A screw hoist lifts the head of a coating machine. At its lower end one part must hold the screw's bearings and the column round the screw. Heights are from the upper face of the steel bed, on the screw's axis.
- Bed: 12 mm thick, with a 40 mm hole and four M8 threads on a 108 mm circle.
- Bearings: two 6204 (20 × 47 × 14 mm). The lower one starts at 0, with the screw's lock nut under it. The upper one ends at 73 mm and carries the screw's collar.
- Column: tube, 83 mm outside and 77 mm inside, starting at 33 mm. Two opposite 9 mm holes, 16 mm above its end, lie midway between the bed's threads.
- Screw thrust: 4000 N downward, 5000 N at peak.
- Side force from the column: 950 N, which is 760 N m of tilt held between this foot and a stay 0.8 m higher.
- 20 a year.

Screw and column must share one axis, or the nut would bind as it climbs. So one turned piece carries both: the bearing seats inside and the column's spigot outside.

The thrust goes through the upper bearing to a shoulder between 41 and 47 mm. That ring has 413 mm², so 5000 N press it with 12 MPa, and S235 is ample. The lower bearing sits against a shoulder of its own and takes any upward pull. Both seats are 0.02 mm under the rings, so that the rings don't creep.

The column stands on a shoulder at 33 mm, over a 76.9 mm spigot that reaches up into it. Two M8 threads cross the spigot's 18 mm wall and take screws through the column's holes.

The 950 N act about 52 mm up and tilt the foot with 49 N m. At worst that pulls along a diagonal, with some 450 N on one screw, little for M8. The flange is 128 across and 14 thick; the screw heads clear the 83 mm body by 6 mm. The foot is painted outside only: its bore, spigot, threads and the faces that meet bed and column are masked, as a coat of 0.06 mm would spoil the bearing seats and fill the spigot's gap of 0.05 mm a side.

CAD program (FreeCAD, mm):

```python
"""Hoist foot."""

import math
import FreeCAD as App
import Part
from FreeCAD import Vector

COLUMN_D = 83
COLUMN_BORE = 77
COLUMN_LOW = 150
BED_TOP = 117
THRUST_TOP = 190
CLEAR = {3: 3.4, 4: 4.5, 5: 5.5, 6: 6.6, 8: 9, 10: 11, 12: 13.5}  # clearance holes
HOUSED = 0.02  # what a bearing's seat is under its ring: N7


def turned(*profile):
    """Revolves an outline of (diameter, z) about z."""
    points = [Vector(d / 2, 0, z) for d, z in profile]
    face = Part.Face(Part.makePolygon(points + points[:1]))
    return face.revolve(Vector(0, 0, 0), Vector(0, 0, 1), 360)


def ring_of(circle, n, start=0, about=(0, 0)):
    turns = [math.radians(start + 360 * k / n) for k in range(n)]
    return [(about[0] + circle / 2 * math.cos(a), about[1] + circle / 2 * math.sin(a)) for a in turns]


BEARINGS = {6001: (12, 28, 8), 6009: (45, 75, 16), 6204: (20, 47, 14)}
HOIST_FOOT_BOLTS, HOIST_FOOT_T = ring_of(108, 4, 45), 14


def make_hoist_foot():
    """Holds the screw's two bearings; the column stands on its shoulder"""
    shoulder, top, seat, width = COLUMN_LOW - BED_TOP, THRUST_TOP - BED_TOP, BEARINGS[6204][1] - HOUSED, BEARINGS[6204][2]
    body = turned((seat, 0), (128, 0), (128, HOIST_FOOT_T), (COLUMN_D, HOIST_FOOT_T), (COLUMN_D, shoulder), (COLUMN_BORE - 0.1, shoulder), (COLUMN_BORE - 0.1, top - 2), (COLUMN_BORE - 3, top),
                  (seat, top), (seat, top - width), (41, top - width), (41, width), (seat, width))
    holes = [Part.makeCylinder(CLEAR[8] / 2, HOIST_FOOT_T, Vector(x, y, 0)) for x, y in HOIST_FOOT_BOLTS]
    holes.append(Part.makeCylinder(8 / 2, 2 * COLUMN_D, Vector(0, -COLUMN_D, shoulder + 16), Vector(0, 1, 0)))
    return body.cut(holes)


result = make_hoist_foot()
Part.show(result)
```
